The part described here closes a robot joint's gear at the output, takes the arm's link and holds a central cable tube. Sizes in millimetres, z forward from the gear's front face.
- Gear ring: 70 across, centring bore 51.5 x 2 deep. On a 62 circle it has sixteen holes for the link's M3 screws, from 11.25°, and four M2.5 threads from 0°.
- Link: flat, 70 across, bolted on in front. Its screws go through into the gear and clamp everything, 3.6 kN each, for 82 N m peak. Nothing may stand out of the face. The link's face may lie up to 5 from the datum.
- Tube: bore 12, end 14.55 across and 7.5 long, shoulder at z -6. It must stay coaxial and never loosen.
- A wave washer, 15.2 x 17.6, on the tube pushes forward at z -6.
- A cam spins around the tube up to z -2.5, bore 20.99. Gear teeth end at z -2.
- Cables leave through the tube and flex.
- Yearly need: 1,500.

Friction carries the torque: sixteen screws give 16 x 3,600 x 0.15 x 0.031 = 268 N m against 82. The flange is therefore mainly a clamped spacer, and 4 mm of 6061-T6 is enough. It is turned, milled and anodised, with spigot and tube seat cut in one chucking.

A 51.48 mm spigot centres it in the gear and ends at z -1.6, clear of teeth and cam. A 20 mm hub reaches back inside the cam's bore with 0.5 mm all round. It gives the washer its face and the tube a seat 7.5 mm long, bored to 14.5 mm for a press of 0.05 mm.

Four M2.5 screws hold the flange before the link is on. Their pockets are open to the rim and leave 1.7 mm under the heads, which end 0.2 mm below the face. The bore's mouth has a 2 mm radius for the cables.

The model, in build123d:

```python
"""Output flange."""

from math import cos, dist, radians, sin
from build123d import *

COVER_L, MIDDLE_L, FRONT_L = 10.5, 17.5, 28.5
BRIM_T, RING_L = 3, 17.5
SPLINE_L, FLANGE_T, OUTPUT_D = 8.5, 4, 70
Z_MIDDLE = COVER_L
Z_FRONT = Z_MIDDLE + MIDDLE_L
Z_BRIM = Z_FRONT + FRONT_L
Z_RING = Z_BRIM + BRIM_T
Z_SPLINE = Z_RING + RING_L
Z_FLANGE = Z_SPLINE + SPLINE_L
SEAM, LEAD, RIM = 0.2, 0.3, 0.5  # chamfers: seams, lead-ins, outer rims
PILOT_PLAY = 0.02
CLEAR = {2: 2.4, 2.5: 2.9, 3: 3.4}  # ISO 273 medium


def polar(r, angle):
    return r * cos(radians(angle)), r * sin(radians(angle))


def bolt_circle(d, count, first=0):
    return [polar(d / 2, first + k * 360 / count) for k in range(count)]


THIN_BEARING = (15, 21, 4)  # 6702
WASHER_H = 0.7
FLANGE_PILOT_D = 51.5  # the circular spline centres the flange
OUTPUT_CIRCLE = 62  # the size 20 hat reducer's output: 16 x M3 on 62
OUTPUT_HOLES = bolt_circle(OUTPUT_CIRCLE, 16, 11.25)
FLANGE_SCREWS = bolt_circle(OUTPUT_CIRCLE, 4)
Z_CAM = 74
CAM_SEAT = 0.8
Z_CAM_BEARING = Z_CAM + CAM_SEAT
BORE_D = 12
TUBE_PRESS_D, TUBE_PRESS_L = 14.5, 7.5
Z_FLANGE_HUB = Z_CAM_BEARING + THIN_BEARING[2] + WASHER_H
FLANGE_HUB = Z_FLANGE_HUB - Z_FLANGE
FLANGE_SPIGOT_L, FLANGE_HUB_D, FLANGE_GRIP, FLANGE_POCKET_W, MOUTH_R = 1.6, 20, 1.7, 5.6, 2
FLANGE_OUTSIDE = [(FLANGE_HUB_D, FLANGE_HUB, LEAD), (FLANGE_HUB_D, -FLANGE_SPIGOT_L), (FLANGE_PILOT_D - PILOT_PLAY, -FLANGE_SPIGOT_L, LEAD),
                  (FLANGE_PILOT_D - PILOT_PLAY, 0), (OUTPUT_D, 0, SEAM), (OUTPUT_D, FLANGE_T, RIM)]
FLANGE_INSIDE = [(TUBE_PRESS_D, FLANGE_HUB, LEAD), (TUBE_PRESS_D, FLANGE_HUB + TUBE_PRESS_L), (BORE_D, FLANGE_HUB + TUBE_PRESS_L), (BORE_D, FLANGE_T)]
DOWN = (Align.CENTER, Align.CENTER, Align.MAX)


def half_section(outside, inside):
    """The corners of a turned section with their chamfers cut: the outside and the inside as (diameter, z), each from rear to front."""
    ring = [*outside, *inside[::-1]]
    cut = []
    for k, (d, z, *chamfer) in enumerate(ring):
        neighbours = [(p[0], p[1]) for p in (ring[k - 1], ring[(k + 1) % len(ring)])]
        shares = [chamfer[0] / dist((d / 2, z), (e / 2, w)) for e, w in neighbours] if chamfer else []
        cut.append([(d + (e - d) * s, z + (w - z) * s) for (e, w), s in zip(neighbours, shares)] or [(d, z)])
    return sum(cut[:len(outside)], []), sum(cut[len(outside):], [])[::-1]


def section(outside, inside):
    """The sketch that a turned piece is revolved from."""
    outer, inner = half_section(outside, inside)
    return Plane.XZ * Face(Wire.make_polygon([(d / 2, z) for d, z in outer + inner[::-1]]))


def from_front(points, z=0):
    return [Pos(x, y, z) for x, y in points]


def bore_at(places, d, depth):
    with Locations(*places):
        Cylinder(d / 2, depth, align=DOWN, mode=Mode.SUBTRACT)


def rim_pockets(points, width):
    """Pockets for screw heads, open to the rim."""
    with BuildSketch() as pockets:
        for x, y in points:
            SlotCenterPoint(center=(1.1 * x, 1.1 * y), point=(x, y), height=width)
    return pockets.sketch


with BuildPart() as flange:
    revolve(section(FLANGE_OUTSIDE, FLANGE_INSIDE), Axis.Z)
    fillet(flange.faces().sort_by(Axis.Z)[-1].inner_wires()[0].edges(), MOUTH_R)
    with Locations(*from_front(OUTPUT_HOLES, FLANGE_T)):
        CounterSinkHole(CLEAR[3] / 2, CLEAR[3] / 2 + SEAM, FLANGE_T, counter_sink_angle=90)
    extrude(Pos(Z=FLANGE_GRIP) * rim_pockets(FLANGE_SCREWS, FLANGE_POCKET_W), FLANGE_T, mode=Mode.SUBTRACT)
    bore_at(from_front(FLANGE_SCREWS, FLANGE_GRIP), CLEAR[2.5], FLANGE_GRIP)

result = flange.part
```
